This cover closes the hull of a small duct robot, and a lift stands on top of it.

Requirements, measured from the centre line and the front edge:

- Follow the hull: 174 mm long, 113 mm wide over the front 25 mm, then widening within 2.5 mm to 117 mm.
- M3 threads in the hull lie at ±55 mm, 30, 87.5 and 145 mm back, and at ±49.5 mm, 4 and 170.5 mm back. The last four also hold the lift.
- The lift's underside is 3 mm above the lid's sealing face. It presses down with up to 110 N.
- A foam seal, 1.5 mm free, must be squeezed to 1.0 mm.
- A cable outlet with a 10 mm threaded body, 7 mm long, passes at +44.5 mm, 99 mm back, and takes a 2.5 mm nut inside.
- Warm air inside may reach 0.15 bar.
- Spray and wash-down; low mass; 60 a year.

The lift fixes the height at 3 mm, but only the rim needs it. A pocket 1.2 mm deep takes out 156 × 103 × 1.2 mm³, or 52 g, and leaves 1.8 mm. Taken as a strip held at its long edges, that web sees 0.75 × 0.015 × (103 / 1.8)² = 37 MPa from the air inside, which 6061-T6 carries easily.

The seal's squeeze must not depend on how hard someone turns a screw. Each of the ten holes therefore has a stop, 4.8 mm across and 1 mm high, which meets the hull metal to metal. The lift's load goes mainly through the four corner stops: 110 N / (4 × 9 mm²) = 3 MPa.

The lid is milled from 5 mm sheet: the bevelled top first, then pocket and stops from below. The outlet's hole is 10.2 mm, and web and nut together take 4.3 mm of its 7 mm thread. Anodising protects it from wash-down.

The part in build123d (millimetres):

```python
"""Lid. y = 0 is the front axle, 47 mm behind the front edge, and y runs to the rear; z = 0 is the sealing face, with the top at z = 3."""

from build123d import *

Z = Vector(0, 0, 1)
SIDES = (1, -1)  # the robot's left (+x), then its right; it drives toward -y
BASED = (Align.CENTER, Align.CENTER, Align.MIN)
CLEAR = {2.5: 2.9, 3: 3.4, 4: 4.5, 5: 5.5}  # clearance holes
FREE_FIT = 0.2  # on a hole that a post or a panel fitting passes
FOAM_SQUEEZED = 1
WHEELBASE = 81
HULL_W, NOSE_W = 117, 113
HULL_FRONT, HULL_STEP, HULL_RAMP, HULL_REAR = -47, -22, 2.5, 127
LID_T = 3
LID_BEVEL = 0.6
CAVITY_R = 6.5
LID_POCKET, LID_LAND = 1.2, 9
LID_SCREWS = [(s * 55, y) for s in SIDES for y in (-17, WHEELBASE / 2, 98)]
LID_STOP_D = 4.8
POST_X, POST_FRONT, POST_REAR = 49.5, -43, 123.5
POSTS = [(s * POST_X, y) for s in SIDES for y in (POST_FRONT, POST_REAR)]
OUTLET_AT = (44.5, 52)
SOCKET_THREAD = 10


def at(origin, z_dir=Z, x_dir=None):
    """A place whose z axis looks along z_dir."""
    return Location(Plane(origin=origin, x_dir=x_dir, z_dir=z_dir))


def holes(places, way, d, depth, lead=0.0):
    """Plain holes that enter at places and run along way, with a 90 degree lead-in."""
    with Locations(*[at(p, way) for p in places]):
        Cylinder(d / 2, depth, align=BASED, mode=Mode.SUBTRACT)
        if lead:
            Cone(d / 2 + lead, d / 2 - 0.1, lead + 0.1, align=BASED, mode=Mode.SUBTRACT)


def corners(sketch, test):
    return [v for v in sketch.vertices() if test(v.X, v.Y)]


def hull_outline(front=HULL_FRONT):
    half = [(NOSE_W / 2, front), (NOSE_W / 2, HULL_STEP), (HULL_W / 2, HULL_STEP + HULL_RAMP), (HULL_W / 2, HULL_REAR)]
    with BuildSketch() as plan:
        Polygon(*half, *[(-x, y) for x, y in half[::-1]], align=None)
        fillet(corners(plan, lambda x, y: y == HULL_STEP), CAVITY_R)
        fillet(corners(plan, lambda x, y: y == HULL_REAR), 3)
    return plan.sketch


def lid_room():
    """The plan of what lies inside the lid's sealing land."""
    front, rear = HULL_FRONT + LID_LAND, HULL_REAR - LID_LAND
    with BuildSketch() as plan:
        with Locations((0, (front + rear) / 2)):
            RectangleRounded(HULL_W - 2 * LID_LAND + 4, rear - front, CAVITY_R)
    return plan.sketch


with BuildPart() as lid:
    extrude(hull_outline(), LID_T, dir=Z)
    chamfer(lid.edges().group_by(Axis.Z)[-1], LID_BEVEL)
    extrude(lid_room(), LID_POCKET, dir=Z, mode=Mode.SUBTRACT)
    with Locations(*[(x, y, -FOAM_SQUEEZED) for x, y in LID_SCREWS + POSTS]):  # stops that set the gasket's squeeze
        Cylinder(LID_STOP_D / 2, FOAM_SQUEEZED, align=BASED)
    holes([(x, y, -FOAM_SQUEEZED) for x, y in LID_SCREWS + POSTS], Z, CLEAR[3], LID_T + FOAM_SQUEEZED)
    holes([(*OUTLET_AT, 0)], Z, SOCKET_THREAD + FREE_FIT, LID_T)

result = lid.part
```
